Solder points on the underside of a drone's circuit board face a soft lithium pouch. If one pierces the foil, the cell shorts. Design the barrier between them; we build 200,000 craft a year.

From the centre of the cell's top face: the cell measures 14 x 18 mm, with its long edges rounded at 3 mm. The board is 1.35 mm above, with parts that hang down 0.6 mm. A metal-cased switch starts 6.3 mm to one side, and its underside is 0.05 mm lower than the cell's top. A foam pad will be stuck on your part, so its surface must take adhesive. The cell swells with age and needs the height, so use as little of it as you can.

PET film insulates and resists piercing at 0.1 mm, which hardly touches the room for swelling. Foam alone would let a sharp solder tail through.

The sheet is 12 x 17.5 mm. That covers nearly the full length of the cell and more than its 8 mm flat top. At 6 mm from the centre its edge stops 0.3 mm short of the switch, which hangs slightly below the cell's top and would otherwise catch it. Corners of 0.5 mm keep the film from lifting. It is self-adhesive and die cut, and goes on the cell before the foam does.

CAD program (build123d, mm):

```python
"""Insulator."""

from build123d import *

FILM_SIZE, DIE_CORNER_R = (12, 17.5, 0.1), 0.5


def die_cut(length, width, thickness):
    with BuildPart() as piece:
        with BuildSketch():
            RectangleRounded(length, width, DIE_CORNER_R)
        extrude(amount=thickness)
    return piece.part


result = die_cut(*FILM_SIZE)
```
